The last section of a drone's pod holds the tail boom's socket. Design its left half. Axes: x left from the centreline, y behind the nose, z up, in mm.
- Extent: y 492 to 620 inside the given pod surface, which is 70 deep at the front and 28 at the rear on the centreline.
- Socket: 21 mm cylinder on x 0, z −7, from y 521.4 to 620, glued in. It holds a tube of 14 mm bore that starts at y 521, and cables run forward from that bore.
- Load: a lift rotor on the tube pushes up with 15.6 N at y 716.
- Section ahead: 4 mm pegs, 3 long, at (x 10, z −32) and (55, −6).
- Right half: 4.2 mm wide locating holes at y 505, z 14 and −29.
- Keep it light; 100 a year are needed.

The rotor sits 96 mm behind the section, so the socket pries: 15.6 × (716 − 521) / 99 = 31 N at the rear end. From y 590 back the part is therefore solid between socket and skin. Further forward, a 1 mm skin, a 1 mm sleeve round the socket and a 0.9 mm web on the centre plane are enough.

Foaming PLA, printed tail up on the flat front wall, keeps it light. The socket's bore is 21.2 mm, which leaves room for glue. At y 521 it steps down to 14 mm, the tube's own bore, so the tube has a shoulder and the cables meet no edge. The sleeve keeps its 23.2 mm outside, so ahead of the step its wall is 4.6 mm.

Two pegs on the web enter the right half and are sloped underneath to print. In the front wall, the hole at x 10 is round and locates the seam. The one at x 55 is a slot that takes up shrinkage. A 26 mm hole lightens the same wall.

The part in build123d (millimetres):

```python
"""Left fuselage 5."""

import math
from functools import cache
from build123d import *

ADD, CUT, KEEP = Mode.ADD, Mode.SUBTRACT, Mode.INTERSECT
FAR = 1100
SIDES = {"Left": 1, "Right": -1}
POD_WALL = 1.0
RIB = 1.0
WEB = 0.9
BLUNT = 0.15  # off the highest and lowest corner of a fuselage section
GLUE_FIT = 0.2
END_ROOM = 0.4  # a peg's hole is so much deeper than the peg is long
PEG_D, PEG_L = 4, 3  # locate the glued seams
PEG_FLOAT = 1.2  # a peg's slot is so much longer than wide, for prints that shrink unequally
WING_FOIL = ((0.024, 0.047, 0.143, 0.076, 0.053), (-0.02, -0.033, -0.029, -0.02, -0.009))
TRAILING_EDGE = 1.0
JOINT_X, ROOT_PLATE = 150, 1
POD_X = JOINT_X - ROOT_PLATE
ROOT_CHORD = (276, 503)
POD_ROWS = [
    (0, 0, 629, -33, -18, 24, 11, 101, 32, 6, -54, -74, -75, -134, -40, -20),
    (6, 1, 632, -33, -17, 16, 25, 89, 32, 6, -54, -74, -75, -134, -40, -20),
    (15, 4, 620, -33, -15, 6, 34, 75, 44, -4, -53, -75, -79, -118, -54, -10),
    (27, 13, 581, -33, -14, 0, 33, 62, 55, -5, -52, -73, -79, -98, -75, -7),
    (41, 32, 563, -32, -16, -2, 30, 55, 47, -4.5, -51, -67, -77, -83, -73, -5.5),
    (54, 67, 545, -30, -15, -3, 27, 52, 36, -3.5, -45, -59, -72, -71, -61, -4.5),
    (66, 131, 534, -23, -5, 1, 27, 47, 25, -2.5, -40, -51, -62, -55, -46, -3.5),
    (78, 204, 526, -15, 8, 3, 29, 41, 16, -1.5, -35, -36, -48, -38, -30, -2.5),
    (90, 241, 519, -8, 9, 4, 33, 35, 11, -0.5, -20, -24, -39, -25, -20, -1.5),
    (104, 260, 513, -3, 9, 7, 35, 27, 9, 0.5, -11, -17, -28, -11, -12, -0.5),
    (122, 272, 507, 0, 7, 9, 34, 21, 10, 0.5, -6, -11, -15, -4, -7, -0.5),
    (139, 275, 504, 0, 6, 11, 33, 18, 12, 0.5, -5, -8, -8, -4, -3, -0.5),
]
NOSE_Y, RING_T = 81, 5
POD_SEAMS = (NOSE_Y + RING_T, 185, 295, 370, 492, 620)
SEAM_PEGS = dict(zip(POD_SEAMS, (  # x, z
    [(48, -28)], [(30, -66), (71, -16)], [(30, -62), (110, 0)], [(30, -48), (120, 5)], [(10, -32), (55, -6)])))
HOLED_SEAMS = {2: (POD_SEAMS[2], -1), 3: (POD_SEAMS[3], -1), 5: (POD_SEAMS[4], 1)}  # where a halved section takes pegs, and their way along y
KEEL_H, KEEL_PEGS = 13, {2: (205, 275), 3: (307, 355), 4: (385, 466)}  # gluing flange between the halves, and its pegs' y
WEB_PEGS = [(505, 14), (505, -29)]  # y, z, between the halves of the fifth section
TUBE_D = 16
TUBE_Y = 521
TAIL_Z = -7
SOCKET_D = 21
X = Vector(1, 0, 0)
Y = Vector(0, 1, 0)
ALL = (-FAR, FAR)


def about(middle, width):
    return middle - width / 2, middle + width / 2


def block(xs, ys, zs, mode=ADD, at=Pos()):
    """A box between three pairs of limits."""
    low, high = zip(*map(sorted, (xs, ys, zs)))
    add(at * Solid.make_box(*(b - a for a, b in zip(low, high)), Plane(low)), mode=mode)


def pin(start, way, d, length, mode=ADD, at=Pos()):
    """A round boss, or with CUT a bore."""
    add(at * Solid.make_cylinder(d / 2, length, Plane(start, z_dir=way)), mode=mode)


def peg(foot, way, bed=None):
    """A locating peg with its lead-in; one that prints lying is sloped on the side toward the bed."""
    with BuildPart() as stud:
        pin(foot, way, PEG_D, PEG_L)
        chamfer(stud.edges().sort_by(Axis(foot, way))[-1], 0.7)
        if bed is not None:
            split(bisect_by=Plane(Vector(foot) + bed * (PEG_D / 2 + 0.3), z_dir=-bed - way))
    return stud.part


def peg_hole(foot, way):
    pin(foot, way, PEG_D + GLUE_FIT, PEG_L + END_ROOM, CUT)


def peg_holes(feet, way):
    """The holes of one seam: the first is round, and the others are slots that point at it."""
    first, *others = map(Vector, feet)
    peg_hole(first, way)
    for foot in others:
        with BuildSketch(Plane(foot, x_dir=foot - first, z_dir=way)) as slot:
            SlotCenterToCenter(PEG_FLOAT, PEG_D + GLUE_FIT)
        extrude(slot.sketch, amount=PEG_L + END_ROOM, dir=way, mode=CUT)


def foil(x, front, back, factor=1, shape=WING_FOIL):
    upper, lower = ([h * (back - front) * factor for h in side] for side in shape)
    return (x, front, back, 0, *upper, TRAILING_EDGE / 2, *lower, -TRAILING_EDGE / 2)


def pod_row(u):
    """The row at u, from 0 at the ridge to 1 at the wing joint, on the cubic B-spline of the control rows."""
    rows = [*POD_ROWS, foil(POD_X, *ROOT_CHORD)]
    n = len(rows) - 3
    knots, k = [0, 0, 0, *range(n + 1), n, n, n], min(int(u * n), n - 1)
    rows = rows[k:k + 4]
    for r in (1, 2, 3):
        shares = [(u * n - knots[k + j + r]) / (knots[k + j + 4] - knots[k + j + r]) for j in range(4 - r)]
        rows = [[p + (q - p) * f for p, q in zip(rows[j], rows[j + 1])] for j, f in enumerate(shares)]
    return rows[0]


def spot(row, t):
    """A point of a section: t is 0 at the leading edge, 1 at the upper and -1 at the lower trailing edge."""
    heights, t = (row[3], *(row[4:10] if t > 0 else row[10:])), abs(t)
    z = sum(math.comb(6, i) * t ** i * (1 - t) ** (6 - i) * h for i, h in enumerate(heights))
    return Vector(row[0], row[1] + (row[2] - row[1]) * t * t, z)


def outline(row):
    ys = [row[1] + (row[2] - row[1]) * i * (i - 1) / 30 for i in range(7)]
    upper, lower = ([(row[0], y, z) for y, z in zip(ys, (row[3], *side))] for side in (row[4:10], row[10:]))
    return Wire([Edge.make_bezier(*upper), Edge.make_line(upper[-1], lower[-1]), Edge.make_bezier(*lower[::-1])])


def inset(row, wall, nose, tail, next_row=None):
    """The section a wall further in, from `nose` behind the leading edge to `tail` before the trailing edge."""
    chord, count = row[2] - row[1], 14
    first, last = math.sqrt(nose / chord), math.sqrt(1 - tail / chord)

    def inside(t):
        span = spot(next_row, t) - spot(row, t) if next_row else X
        p = spot(row, t) - span.cross(spot(row, t + 0.01) - spot(row, t - 0.01)).normalized() * wall
        return p if 0 < row[0] < POD_X else Vector(row[0], p.Y, p.Z)

    upper, lower = ([inside(s * (first + (last - first) * k / count)) for k in range(count + 1)] for s in (1, -1))
    curves = [Edge.make_spline(points, parameters=list(range(count + 1))) for points in (upper, lower[::-1])]
    front = [Edge.make_line(lower[0], upper[0])] if nose else []
    return Wire([curves[0], Edge.make_line(upper[-1], lower[-1]), curves[1], *front])


@cache
def pod_skin():
    return Solid.make_loft([outline(pod_row(k / 20)) for k in range(21)])


@cache
def pod_room():
    return Solid.make_loft([inset(pod_row(k / 20), POD_WALL, 0, 14, pod_row(k / 20 + 0.001)) for k in range(21)])


def belly(y):
    row = pod_row(0)
    return round(spot(row, -math.sqrt(y / row[2])).Z)


def cut_seam_holes(station, way):
    """Halves are glued into a section first, so a cross seam has one round hole over its whole width."""
    peg_holes([(s * x, station, z) for s in SIDES.values() for x, z in SEAM_PEGS[station]], Y * way)


def middle_pegs(n):
    return [(0, y, belly(y) + KEEL_H / 2 + 0.5) for y in KEEL_PEGS[n]] if n in KEEL_PEGS else [(0, y, z) for y, z in WEB_PEGS]


def blunt(section):
    box = section.bounding_box()
    block(ALL, ALL, (box.min.Z + BLUNT, box.max.Z - BLUNT), KEEP)


@cache
def fuselage_5():
    front, back = POD_SEAMS[4:6]
    with BuildPart() as room:
        add(pod_room())
        block((-1, 110), (front + RIB, back - 30), ALL, KEEP)
        pin((0, front, TAIL_Z), Y, SOCKET_D + GLUE_FIT + 2 * RIB, back - front, CUT)
        block(about(0, 2 * WEB), ALL, ALL, CUT)
    with BuildPart() as section:
        add(pod_skin())
        block(ALL, (front, back), ALL, KEEP)
        add(room.part, mode=CUT)
        pin((0, TUBE_Y, TAIL_Z), Y, SOCKET_D + GLUE_FIT, back - front, CUT)
        pin((0, front, TAIL_Z), Y, TUBE_D - 2, back - front, CUT)
        pin((30, front, TAIL_Z), Y, 26, RIB, CUT)  # lightening hole
        blunt(section.part)
    return section.part


section = fuselage_5()
n = 5
bed = -Y

with BuildPart() as half:
    add(section)
    for foot in middle_pegs(n):
        add(peg(foot, -X, bed))
    if n in HOLED_SEAMS:
        cut_seam_holes(*HOLED_SEAMS[n])

result = half.part
```
